- This double gear is the second of three between a servo's motor and its output gear. Datum: own axis, z 0 at the underside of its large teeth.
- Both partners share one axis, 9 mm away. Driver, z −0.2 to 1.85: 9 teeth, module 0.35, shift 0.55, ratio 42:9. Driven, z 7.45 to 10.9: 34 teeth, module 0.4, shift 0.6, 14.8 mm across, ratio 34:9. Pressure angle is 20°.
- Between them, on that axis, an 8.56 mm pinion turns from z 1.9 to 7.45.
- A fixed 1.5 mm pin carries the gear. It stands on a tower 3.7 mm across, top z 3.8, on a bridge of 3.3 mm radius, top z 1.3; both reach up into the gear.
- A fixed face lies above at z 11.1.
- Stall: 0.11 N·m in, 58 N on the driven teeth. Running: 570 rpm, greased, up to 50 °C.
- 200,000 a year.

The small teeth decide the material. They carry 58 N on a 3.45 mm face at module 0.4, or 42 MPa before the tooth's shape raises it. Acetal has too little reserve for that, so the gear is moulded in glass-filled nylon. The nine teeth are shifted by 0.55 for thick roots.

The bridge and tower force a hollow hub. Its inside radius of 3.6 mm clears the bridge by 0.3 mm, and its depth of 3.85 mm lets the gear rest on the tower with 0.05 mm of play. With a 0.9 mm wall the hub is 9 mm across, which passes the neighbouring pinion by 0.22 mm.

Above the hollow, the bore runs on the pin for 7.05 mm, which keeps a tall gear upright. A neck 5.4 mm across joins hub and small teeth. It ends at z 7.15, because the driven wheel reaches to 1.6 mm from this axis and would hit it.

CAD program (CadQuery, mm):

```python
"""Second gear."""

import math
import cadquery as cq

Z_DECK = 20
LEAD_IN = 0.3
PRESSURE_ANGLE = 20
# module, teeth, shift, tip_d, thinning: of each tooth, as a share of the module
WHEEL_2 = (0.35, 42, -0.33, 15.2, 0.05)
PINION_2 = (0.4, 9, 0.55, 4.74, 0.06)
FACE_1, FACE_2, FACE_3, FACE_4, GEAR_GAP = 2, 1.7, 3.45, 5.35, 0.2
END_FLOAT = 0.1
Z_WHEEL_1 = Z_DECK + GEAR_GAP
Z_WHEEL_2 = Z_WHEEL_1 + FACE_1 + GEAR_GAP
Z_WHEEL_4 = Z_WHEEL_2 + FACE_2 + GEAR_GAP
Z_WHEEL_3 = Z_WHEEL_4 + FACE_4 + GEAR_GAP
BELL_R, BELL_WALL, BELL_H, BELL_TOP, HUB_R = 3.6, 0.9, 3.85, 1.2, 2.7  # the second gear's hollow hub
PIN_D = 1.5
RUN = 0.03  # of the gears on their pins, from ground core pins
GEAR_BORE = PIN_D + RUN


def level(z):
    return cq.Workplane("XY", origin=(0, 0, z))


def turned(points):
    """A solid turned about the z axis from a half section of (x, z) points."""
    return cq.Workplane("XZ").polyline(points).close().revolve(360, (0, 0, 0), (0, 1, 0))


def polar(radius, angle):
    return radius * math.cos(angle), radius * math.sin(angle)


def toothed(gear, z):
    """Outline of involute teeth with full round roots; the first tooth points along +x."""
    module, teeth, shift, tip_d, thinning = gear
    alpha, pitch = math.radians(PRESSURE_ANGLE), 2 * math.pi / teeth
    base = module * teeth / 2 * math.cos(alpha)
    tip, root = tip_d / 2, module * (teeth / 2 - 1.25 + shift)
    involute = lambda a: math.tan(a) - a
    at_base = (math.pi / 2 + 2 * shift * math.tan(alpha) - thinning) / teeth + involute(alpha)
    half_tooth = lambda r: at_base - involute(math.acos(base / r))
    # the root's round runs into the flank at a tangent, or on a pinion at the base circle
    centre = base
    for _ in range(20):
        centre = max(base, root + base * (pitch / 2 - half_tooth(centre)))
    start = math.hypot(base, max(0, math.sqrt(centre**2 - base**2) - (centre - root)))
    flank = [(r, half_tooth(r)) for r in (start + (tip - start) * (k / 4) ** 1.5 for k in range(5))]

    outline = level(z).moveTo(*polar(start, -flank[0][1]))
    for k in range(teeth):
        middle = k * pitch
        rising = [polar(r, middle - half) for r, half in flank]
        falling = [polar(r, middle + half) for r, half in reversed(flank)]
        outline = (
            outline.spline(rising[1:], includeCurrent=True)
            .threePointArc(polar(tip, middle), falling[0])
            .spline(falling[1:], includeCurrent=True)
            .threePointArc(polar(root, middle + pitch / 2), polar(start, middle + pitch - flank[0][1]))
        )
    return outline.close()


bell, hub, height = BELL_H + BELL_TOP, Z_WHEEL_3 - GEAR_GAP - END_FLOAT - Z_WHEEL_2, Z_WHEEL_3 + FACE_3 - Z_WHEEL_2

hollow = [
    (0, 0),
    (BELL_R, 0),
    (BELL_R - 0.15, BELL_H - LEAD_IN),
    (BELL_R - 0.15 - LEAD_IN, BELL_H),
    (GEAR_BORE / 2 + LEAD_IN / 2, BELL_H),
    (GEAR_BORE / 2, BELL_H + LEAD_IN),
    (GEAR_BORE / 2, height),
    (0, height),
]

result = (
    toothed(WHEEL_2, 0)
    .extrude(FACE_2)
    .union(turned([(0, 0), (BELL_R + BELL_WALL, 0), (BELL_R + BELL_WALL - 0.2, bell), (0, bell)]))
    .edges(">Z")
    .fillet(0.6)
    .union(level(bell).circle(HUB_R).extrude(hub - bell, taper=3))
    .union(toothed(PINION_2, hub).extrude(height - hub))
    .cut(turned(hollow))
)
```
